Design the hub between a gearmotor's shaft and a 127 mm drive wheel. All distances run along the axle from the motor's face.

The motor's boss ends at 3. Its 10 mm shaft ends at 28 and has a 3 x 3 x 16 key centred at 17, whose top stands 6.2 mm from the axis. Two 6004 bearings (bore 20) fill the space from 8 to 32 in a housing that ends at 38. The wheel seats at 47: it has a 22 mm bore, and four clearance holes for M5 on a 38 mm circle. The wheel's middle is at 58.

Torque reaches 4 N·m, and in the worst case half the laden robot, 334 N, stands on one wheel. The gearhead must carry none of that load. Wet floors, indoors. Two per robot; we build 150 robots a year.

The wheel's load has to go into the bearings and only torque into the shaft, so the hub is a hollow journal that slips over the shaft. C45 bar is turned, with journal and bore in one chucking so that they run true, then broached for the key and blackened.

The journal is 20 mm to k6. A 26 mm collar stops the bearings on the wheel's side, and a circlip groove holds them at the motor's end. The hub begins at 4, clear of the motor's boss by 1 mm.

With 334 N acting 32 mm beyond the outer bearing's middle, the bending moment is 10.7 N·m. The section, 20 mm outside and 10 inside, has a modulus of 736 mm³: 15 MPa. The keyway leaves 3.1 mm under the circlip groove.

The flange is 50 mm across and 7 thick, tapped for four M5 screws, and turns 2 mm clear of the housing. A 6 mm long pilot centres the wheel, which draws off outward.

The part in FreeCAD (millimetres):

```python
"""Hub."""

import math
import FreeCAD as App
import Part
from FreeCAD import Vector


def heading(turn, rise=0):
    """The direction so many degrees round from +x, and up."""
    turn, rise = math.radians(turn), math.radians(rise)
    return Vector(math.cos(turn) * math.cos(rise), math.sin(turn) * math.cos(rise), math.sin(rise))


def polar(radius, turns):
    return [heading(turn) * radius for turn in turns]


MOTOR_SHAFT = 10
KEY = 3
BEARING_BORE = 20
BEARING_W = 12
BEARING_AT = 8
SHAFT_GROOVE = 19
SHAFT_GROOVE_W = 1.3
CLIP_AT = BEARING_AT + 2 * BEARING_W
HUB_START, HUB_COLLAR, FLANGE_AT, FLANGE_D, FLANGE_T, HUB_PILOT, HUB_PILOT_L = 4, 26, 40, 50, 7, 22, 6
WHEEL_SCREWS = polar(19, (45, 135, 225, 315))


def turned(*profile):
    """A round piece from its half section: radius, height."""
    points = [Vector(radius, 0, height) for radius, height in profile]
    section = Part.Face(Part.makePolygon(points + points[:1]))
    return section.revolve(Vector(0, 0, 0), Vector(0, 0, 1), 360)


HUB_FACE = FLANGE_AT + FLANGE_T
HUB_END = HUB_FACE + HUB_PILOT_L
HUB_SEAT, HUB_PILOT_FIT, KEYWAY_TO = BEARING_BORE + 0.01, 0.04, 6.4  # the seat is k6

bore, seat, groove, flange, pilot = MOTOR_SHAFT / 2, HUB_SEAT / 2, SHAFT_GROOVE / 2, FLANGE_D / 2, (HUB_PILOT - HUB_PILOT_FIT) / 2
hub = turned(
    (bore, HUB_START + 0.5), (bore + 0.5, HUB_START), (seat - 0.5, HUB_START), (seat, HUB_START + 0.5),
    (seat, BEARING_AT - SHAFT_GROOVE_W), (groove, BEARING_AT - SHAFT_GROOVE_W), (groove, BEARING_AT), (seat, BEARING_AT),
    (seat, CLIP_AT), (HUB_COLLAR / 2, CLIP_AT), (HUB_COLLAR / 2, FLANGE_AT), (flange - 0.5, FLANGE_AT), (flange, FLANGE_AT + 0.5),
    (flange, HUB_FACE - 0.5), (flange - 0.5, HUB_FACE), (pilot, HUB_FACE), (pilot, HUB_END - 0.8), (pilot - 0.8, HUB_END), (bore, HUB_END))
hub = hub.cut(Part.makeBox(KEYWAY_TO, KEY, HUB_END, Vector(0, -KEY / 2, 0)))
hub = hub.cut([Part.makeCylinder(2.5, HUB_END, screw) for screw in WHEEL_SCREWS])

result = hub.removeSplitter()
Part.show(result)
```
